The last joint of a giant's thumb needs its load-bearing core. A light cover, reaching 230 mm beyond the joint, goes over it.

From the joint's axis:
- **Thumb segment before it:** 120 mm wide over its bush flanges, on a 16 mm pin. This part straddles it with 0.5 mm of play a side.
- **Curling rod:** on a 12 mm pin, 35 mm towards the hand and 35 mm towards the thumb's back. It pulls or pushes with up to 2 kN.
- **Cover:** rests 66 mm towards the back and is held by two M4 screws, 45 and 100 mm beyond the axis. Inside it is 154 mm wide and reaches 72 mm to the back, with 16 mm bevels along its corners. From 100 mm on it tapers.

Two a year, one for each hand; rain may enter.

Straddling the neighbour, holding a pin on both sides and offering a flat back for the cover: a U-shaped channel does all three. It is laser-cut from 6 mm 5052, which folds without cracking, and bent to 121 mm inside. That is the neighbour's 120 mm plus the play.

The side walls carry the 16 mm pin in ears of 20 mm radius. A boss of 15 mm radius reaches back to the rod's pin. At 1 kN a wall, the 12 mm pin bears with 14 MPa. Both pairs of holes are reamed in line after folding.

The back wall starts 10 mm beyond the joint and ends at 120 mm, just past the second screw. Further out the tapering cover would touch it. The folds' inner radius of 9 mm matters there too: it rounds the outer corners enough to clear the cover's bevels by about 1.5 mm. Two M4 threads go through the back wall.

CAD program (build123d, mm):

```python
"""Thumb tip bone."""

import math
from collections import namedtuple
from build123d import *

Fold = namedtuple("Fold", "path t r")  # a folded plate: one face as a path, the thickness to its left, the inner radius
Segment = namedtuple("Segment", "name length wide tip", defaults=[False])  # of a digit; a wide bone forks round the narrow ones, which are bushed
FINGER = Segment("First", 380, False), Segment("Middle", 320, True), Segment("Tip", 240, False, True)
THUMB = Segment("Thumb", 250, False), Segment("Thumb tip", 230, True, True)
BONE_T, BONE_R, BONE_X, BONE_W, TIP_BONE = 6, 9, 66, 114, 120
WEB_START, WEB_END, BONE_SCREWS = 10, 62, (45, 100)  # from a bone's near and far joint; the screws from each, on a tip both from the near one
KNUCKLE_BUSH = (22, 12, 28, 3)
SMALL_PLAY = 0.1
SIDE_PLAY = 0.5
FORK_W = BONE_W + 2 * (KNUCKLE_BUSH[3] + SIDE_PLAY)
KNUCKLE_PIN = 16
LINK_PIN = 12
CRANK = 35
EAR_R = 20
BOSS_R = 15


def outline(*nodes, plane=Plane.XZ):
    """A sketch through corners (x, z) and, anticlockwise, round circles (x, z, r); a negative r is a hollow."""
    nodes = [(*n, 0)[:3] for n in nodes]
    heads = [math.atan2(b[1] - a[1], b[0] - a[0]) - math.asin((b[2] - a[2]) / math.dist(a[:2], b[:2])) for a, b in zip(nodes, nodes[1:] + nodes[:1])]
    on = lambda n, head: (n[0] + n[2] * math.sin(head), n[1] - n[2] * math.cos(head))
    with BuildSketch(plane) as sketch:
        with BuildLine():
            for k, node in enumerate(nodes):
                if node[2]:
                    way = math.copysign(1, node[2])
                    sweep = way * (way * (heads[k] - heads[k - 1]) % math.tau)
                    ThreePointArc(on(node, heads[k - 1]), on(node, heads[k - 1] + sweep / 2), on(node, heads[k]))
                Line(on(node, heads[k]), on(nodes[(k + 1) % len(nodes)], heads[k]))
        make_face()
    return sketch.sketch


def backward(nodes):
    return [(n[0], n[1], -n[2]) if len(n) > 2 else n for n in reversed(nodes)]


def drill(d, spots, plane=Plane.XZ, depth=None):
    with Locations(plane), Locations(*spots):
        Hole(d / 2, depth)


def face_of(fold, share):
    """The nodes of a folded plate's given face (share 0) or of its other face (share 1)."""
    lefts = [Vector(a[1] - b[1], b[0] - a[0]).normalized() for a, b in zip(fold.path, fold.path[1:])]
    off = fold.t * share
    nodes = [tuple(Vector(fold.path[0]) + lefts[0] * off)[:2]]
    for corner, a, b in zip(fold.path[1:], lefts, lefts[1:]):
        way = math.copysign(1, a.cross(b).Z)
        r = way * (fold.r + max(way * fold.t, 0))
        nodes.append((*tuple(Vector(corner) + (a + b) * (r / (1 + a.dot(b))))[:2], r - off))
    return nodes + [tuple(Vector(fold.path[-1]) + lefts[-1] * off)[:2]]


def folded(fold, *edge):
    """A folded plate, trimmed to an outline (y, z) as seen along x."""
    extrude(outline(*face_of(fold, 0), *backward(face_of(fold, 1))), 1500, both=True)
    extrude(outline(*edge, plane=Plane.YZ), 1500, both=True, mode=Mode.INTERSECT)


def bone_width(segment):
    return FORK_W + 2 * BONE_T if segment.wide else BONE_W


def bone_fold(segment):
    half, web = bone_width(segment) / 2 - BONE_T, BONE_X - BONE_T
    return Fold([(-half, -60), (-half, web), (half, web), (half, -60)], BONE_T, BONE_R)


def bone_joints(segment):
    return [0] if segment.tip else [0, -segment.length]


def bone_screws(segment):
    near, far = BONE_SCREWS
    return [-near, -far if segment.tip else far - segment.length]


segment = THUMB[1]

end, flat = -segment.length, BONE_X - BONE_T - BONE_R - 6
anchors = [(end + CRANK, -CRANK)] * (segment == FINGER[0])
if segment.tip:
    far = [(-TIP_BONE, BONE_X + 1), (-TIP_BONE, EAR_R)]
else:
    far = [(end + WEB_END, BONE_X + 1), (end + WEB_END, EAR_R), (end, 0, EAR_R)]
for y, z in anchors:
    far += [(y, z, BOSS_R), (y + 2 * CRANK, -EAR_R)]
with BuildPart() as part:
    folded(bone_fold(segment), (0, 0, EAR_R), (CRANK, CRANK, BOSS_R), (-WEB_START, flat), (-WEB_START, BONE_X + 1), *far)
    drill(KNUCKLE_PIN + SMALL_PLAY if segment.wide else KNUCKLE_BUSH[0], [(y, 0) for y in bone_joints(segment)], Plane.YZ)
    drill(LINK_PIN + SMALL_PLAY, [(CRANK, CRANK), *anchors], Plane.YZ)
    drill(4, [(0, y) for y in bone_screws(segment)], Plane.XY)

result = part.part
```
